A wooden drawer slides in a bedside cabinet and needs a low-friction support in each lower front corner of its opening. Take the corner between the cabinet's side and the rail below the drawer as the datum; the two faces are square to each other.

- The rail is 55 mm deep from front to back.
- The drawer's side is 12 mm thick. Its lower edge runs 3 mm above the rail, and its outer face stands 4 mm from the cabinet's side.
- Sideways play: 0.8 to 1.5 mm.
- The drawer travels 203 mm. Fully out and loaded, it presses down with 61 N on each support, mostly at the front end.
- Friction of 0.15 or less, without grease, through dry winters and damp summers.
- Nothing may catch on the drawer.
- Two per cabinet, 2,400 a year; no budget for a special tool.

One piece can carry the drawer and guide it sideways if it is an angle. I cut it from PTFE angle, which slides dry, ignores humidity and needs no mould. Each piece is sawn to 50 mm, then drilled and countersunk.

Both legs are 15 mm wide and 3 mm thick. The flat leg fills the 3 mm under the drawer and supports 11 of the 12 mm of its side. The upright leg leaves 1 mm of play. At 50 mm long it fits on the 55 mm rail and uses nearly all of its depth.

A single 3 mm countersunk screw holds it, through the upright leg 9 mm above the rail, so the loaded leg has no hole. The countersink goes 0.5 mm deeper than the head needs, which keeps the steel clear of the drawer as the plastic wears.

The part in OpenSCAD (millimetres):

```openscad
// Front glide.

$fn = 96;

CLEAR = [[3, 3.4], [3.5, 4], [4, 4.5]];
GLIDE_W = 15;
GLIDE_T = 3;
GLIDE_L = 50;
GLIDE_SUNK = 0.5;  // the screw's head lies GLIDE_SUNK under the upright leg's sliding face
BOX_T = 12;
GLIDE_HOLE = GLIDE_T + BOX_T / 2;
FRONT_GLIDE_HOLE = [0, GLIDE_HOLE];

eps = 0.01;

// Clearance hole for a countersunk wood screw, down from z = 0.
module countersink(screw_d, depth, sunk = 0) {
    head_r = screw_d + sunk;

    translate([0, 0, -depth - eps])
        cylinder(h = depth + eps, d = lookup(screw_d, CLEAR));
    translate([0, 0, -head_r])
        cylinder(h = head_r + eps, r1 = 0, r2 = head_r + eps);
}

// A length of PTFE angle: one leg takes the weight of the drawer, the other guides it sideways.
module glide(hole) {
    difference() {
        rotate([90, 0, 0])
            linear_extrude(GLIDE_L, center = true)
                polygon([
                    [0, 0],
                    [GLIDE_W, 0],
                    [GLIDE_W, GLIDE_T],
                    [GLIDE_T, GLIDE_T],
                    [GLIDE_T, GLIDE_W],
                    [0, GLIDE_W],
                ]);

        translate([GLIDE_T, hole[0], hole[1]])
            rotate([0, 90, 0])
                countersink(3, GLIDE_T, GLIDE_SUNK);
    }
}

glide(FRONT_GLIDE_HOLE);
```
